A drone's camera sits in a ball that tilts from level to 45° down. This is the ball's rear half, hidden in the nose. Datum: tilt axis x, lens axis z forward, y up when level.

- Front half: meets it at z 0, 6.8 mm in radius, with trunnions of 2.6 mm on the x axis.
- Camera module: base 8 x 8 mm, its front 1.1 mm seated in a square pocket of the front half, 8.15 mm wide, its rear face at z -1.4. A flat ribbon, 6.6 mm wide, leaves it rearward.
- Surrounding room: 7 mm in radius, but open rearward at the stops.
- End stops at x 4.5: flat faces 1.5 mm off the lens axis, one below it when level and one above it when lowered. They can be met from about 7.6 mm behind the tilt axis.
- A fingertip may push the lens end, 7 mm ahead of the axis, with 10 N against either stop.
- 100,000 a year.

Ten newtons at 7 mm is 70 N mm, and something on the ball must bring that to the stops. I give the rear half a tail at x 4.5 that reaches 9.6 mm behind the axis. It is 3 mm deep, so its upper and lower faces lie flat on the two stops. If only its tip touches, the force is 70 / 9.6 = 7.3 N. At the root, 5.1 mm away, a section of 1.2 x 3 mm then sees about 21 MPa, which ABS bears.

The rest is a half ball of 6.8 mm, leaving 0.2 mm to its surroundings. A square pocket, 8.15 mm wide, fits over the module's base, so the module itself lines up the two halves for gluing. Round notches straddle the trunnions. The ribbon leaves through a slot of 6.8 x 1.1 mm.

ABS glues well to itself. Tail, pocket and slot all lie along the lens axis, so the mould opens without slides.

The part in CadQuery (millimetres):

```python
"""Camera back."""

import math
import cadquery as cq

WALL = 1.0
DRAFT = 0.7  # ribs, bosses and bores
BALL_R = 6.8
MODULE_W = 8
MODULE_BACK = -1.4
TRUNNION_D = 2.6
TRUNNION_END = 9.3
TAIL_X, TAIL_W, TAIL_T, TAIL_L = 4.5, 1.2, 3, 9.6
RIBBON_W = 6.6  # 21 ways at 0.3 mm


def lean(height, draft=DRAFT):
    return abs(height) * math.tan(math.radians(draft))


def rib(width, length, root, tip, x=0.0, draft=DRAFT):
    """A drafted block, width by length at its tip."""
    grow = 2 * lean(tip - root, draft)
    return (
        cq.Workplane("XY", origin=(x, 0, root))
        .rect(width + grow, length + grow)
        .extrude(tip - root, taper=draft)
    )


def camera_back_openings():
    """Notches for the trunnions and the slot for the ribbon."""
    notches = cq.Workplane("YZ").circle(TRUNNION_D / 2 + 0.05).extrude(TRUNNION_END, both=True)
    slot = rib(RIBBON_W + 0.2, 1.1, -3, -BALL_R - 0.1)
    return notches, slot


back = (
    cq.Workplane("XZ")
    .moveTo(BALL_R, 0)
    .threePointArc((BALL_R * math.sqrt(0.5), -BALL_R * math.sqrt(0.5)), (0, -BALL_R))
    .lineTo(0, WALL - BALL_R)
    .bezier([(0, WALL - BALL_R), (2.4, WALL - BALL_R), (4.3, -4), (4.4, -2)])
    .lineTo(4.45, 0)
    .close()
    .revolve(360, (0, 0), (0, 1))
)
back = back.union(rib(TAIL_W, TAIL_T, -3.9, -TAIL_L, x=TAIL_X))  # meets both stops

# the module's base locates both halves
module = (
    cq.Workplane("XY")
    .rect(MODULE_W + 0.15, MODULE_W + 0.15)
    .extrude(MODULE_BACK - 0.1)
    .edges("|Z")
    .fillet(1)
)
back = back.cut(module)
for opening in camera_back_openings():
    back = back.cut(opening)

result = back
```
